Lift batteries hang on both sides of a drone's booms. Pairs of holders carry them, 158 mm apart along each boom.

Datum: the boom's axis, z up.
- Boom: 25 mm carbon tube with an upright hole in its top for a 3 mm pin. The holder is bonded on.
- A plywood side plate, 3 mm thick and 40 mm high, screws on each side at x = ±21, from z = −22 to −62. Screws are 2.9 × 9.5 mm tapping, at z = −30 and −54.
- Each plate carries a 640 g pack, so a holder bears one pack's weight, at up to 2.5 g.
- Power leads run along the boom between the plates.
- The wing's underside passes 18 mm above the axis at the rear holder.
- Eight a year, all alike.

At 2.5 g a holder carries only 16 N, so its shape follows from what must fit round it.

A ring of 42 mm diameter surrounds the boom, with 0.3 mm of play for glue, and a pin through the top stops it from turning. A full ring would reach 21 mm up and hit the wing, so the top is cut flat at 17 mm.

Below, the body widens to two upright faces, 42 mm apart, for the side plates. A window of 24 × 32 mm between them passes the leads and leaves legs 9 mm thick. The screws reach 6.5 mm into those, in 2.3 mm pilot holes.

The 12 mm length gives the screws enough nylon on both sides. PA12 takes thread-forming screws well, and powder printing makes ring, window and cross holes without tooling.

The part in FreeCAD (millimetres):

```python
"""Battery holder."""

import math

import FreeCAD as App
import Part
from FreeCAD import Vector

SLIP = 0.3  # play of a printed socket, on the diameter
LEAD_IN = 0.5  # chamfer at the mouth of a socket
PILOT = {2.2: 1.7, 2.9: 2.3}  # pilot holes of thread-forming screws
BOOM_D = 25
LOCATOR_D = 3
HOLDER_T = 12
CRADLE_D = 42
CRADLE_W = 42
CRADLE_TOP = 17
CRADLE_SCREW_Z = (-30, -54)
CHEEK_TOP = -22
CHEEK_H = 40


def rod(diameter, start, end):
    """A round boss or hole between two points."""
    way = end - start
    return Part.makeCylinder(diameter / 2, way.Length, start, way)


def socket(body, diameter, mouth, end, through=False):
    """A bore with a lead-in at its mouth, or at both ends."""
    body = body.cut(rod(diameter, mouth, end))
    for start, toward in ((mouth, end), (end, mouth))[:1 + through]:
        body = body.cut(Part.makeCone(diameter / 2 + LEAD_IN, diameter / 2, LEAD_IN, start, toward - start))
    return body


front = -HOLDER_T / 2
thickness = Vector(0, HOLDER_T, 0)

# round cradle with a flat top
half_top = math.sqrt((CRADLE_D / 2) ** 2 - CRADLE_TOP ** 2)
top_left = Vector(-half_top, front, CRADLE_TOP)
top_right = Vector(half_top, front, CRADLE_TOP)
cradle = Part.Wire([
    Part.Arc(top_left, Vector(0, front, -CRADLE_D / 2), top_right).toShape(),
    Part.LineSegment(top_right, top_left).toShape(),
])
holder = Part.Face(cradle).extrude(thickness)

cheeks = Part.makePolygon([Vector(x, front, z) for x, z in (
    (-CRADLE_D / 2 + 2, 0),
    (-CRADLE_W / 2, CHEEK_TOP),
    (-CRADLE_W / 2, CHEEK_TOP - CHEEK_H),
    (CRADLE_W / 2, CHEEK_TOP - CHEEK_H),
    (CRADLE_W / 2, CHEEK_TOP),
    (CRADLE_D / 2 - 2, 0),
    (-CRADLE_D / 2 + 2, 0),
)])
holder = holder.fuse(Part.Face(cheeks).extrude(thickness)).removeSplitter()

# way for the leads
window = Part.makeBox(24, HOLDER_T, 32, Vector(-12, front, CHEEK_TOP - CHEEK_H / 2 + 2 - 16))
window = window.makeFillet(6, [e for e in window.Edges if e.BoundBox.YLength > HOLDER_T / 2])
holder = holder.cut(window)

holder = socket(holder, BOOM_D + SLIP, Vector(0, -HOLDER_T / 2, 0), Vector(0, HOLDER_T / 2, 0), True)
holder = holder.cut(rod(LOCATOR_D + SLIP, Vector(0, 0, 0), Vector(0, 0, CRADLE_TOP)))
for z in CRADLE_SCREW_Z:
    holder = holder.cut(rod(PILOT[2.9], Vector(-CRADLE_W / 2, 0, z), Vector(CRADLE_W / 2, 0, z)))

result = holder.removeSplitter()
Part.show(result)
```
